- Job: a shelf across a driverless forklift that carries the hydraulics and closes the battery bay below it.
- Datum: rear face of the front bulkhead, on the centreline; x aft, y sideways, in mm.
- Frame sides stand at y = ±700. A cross wall ends under the shelf, from x = 545 to 555.
- Oil tank, 50 kg full: centre (325, −430), fixings 340 × 360 apart.
- Pump on rubber mounts, 53 kg: centre (345, 80), fixings 324 × 180.
- Valve block, 7 kg: centre (265, 400), fixings 120 × 144.
- Battery connector: centre (480, 560), two fixings 104 apart in y.
- Lines pass at (85, 415) and (350, 560), 100 clear, and at (65, ±640), 40 clear, each in a rubber grommet with a 4 mm wall.
- Nothing can be reached from below once the battery is in.
- 40 a year.

Since nobody can hold a nut under this shelf, every unit screws into the plate itself. That sets the thickness: 8 mm gives an M8 thread one diameter of length. Strength asks for less. The pump's 53 kg on a strip 240 wide, spanning 545, makes 71 N m over 2,560 mm³, or 28 MPa.

I cut it from S355 by laser, 555 × 1,400, then drill and tap twelve M8 and two M6. It fills the space from bulkhead to the far face of the cross wall and between the frame sides. Its edges are welded all round, and it ties the frame together at that height.

The line openings are 8 mm larger than the clear bores asked for, 108 and 48, because each grommet's wall takes 4 mm a side. It is painted with the chassis after welding.

The model, in CadQuery:

```python
"""Deck. x = 0 lies 355 ahead of the bulkhead's rear face, so take 355 off each x here to get the brief's; z = 0 is the underside."""

import cadquery as cq

HALF_WIDTH = 715  # over the side panels
SKIN = 3
SIDE_T = 12
INSIDE = HALF_WIDTH - SKIN - SIDE_T  # inner faces of the frame sides
WALL_T = 10
BULKHEAD_X = 345
BAY_X = BULKHEAD_X + WALL_T
BATTERY_WALL_X = 900
DECK_T = 8
GROMMET_WALL = 4
DECK_WAYS = {"hoses": (440, 415, 100), "battery": (705, 560, 100), "near": (420, -640, 40), "far": (420, 640, 40)}
TANK_AT = (680, -430)
TANK_SCREWS = [(u * 170, v * 180) for u in (-1, 1) for v in (-1, 1)]
PUMP_AT = (700, 80)
PUMP_MOUNTS = [(u * 162, v * 90) for u in (-1, 1) for v in (-1, 1)]
VALVE_AT, VALVE_FIXING = (620, 400), [(u * 60, v * 72) for u in (-1, 1) for v in (-1, 1)]
PLUG_AT, PLUG_FIXING = (835, 560), [(0, -52), (0, 52)]


def about(centre, points):
    return [(centre[0] + u, centre[1] + v) for u, v in points]


deck = (
    cq.Workplane("XY")
    .moveTo((BAY_X + BATTERY_WALL_X + WALL_T) / 2, 0)
    .rect(BATTERY_WALL_X + WALL_T - BAY_X, 2 * INSIDE)
    .extrude(DECK_T)
    .faces(">Z")
    .workplane(origin=(0, 0, DECK_T))
)
for x, y, d in DECK_WAYS.values():
    deck = deck.pushPoints([(x, y)]).hole(d + 2 * GROMMET_WALL)
deck = (
    deck.pushPoints(about(TANK_AT, TANK_SCREWS) + about(PUMP_AT, PUMP_MOUNTS) + about(VALVE_AT, VALVE_FIXING))
    .hole(8)
    .pushPoints(about(PLUG_AT, PLUG_FIXING))
    .hole(6)
)

result = deck
```
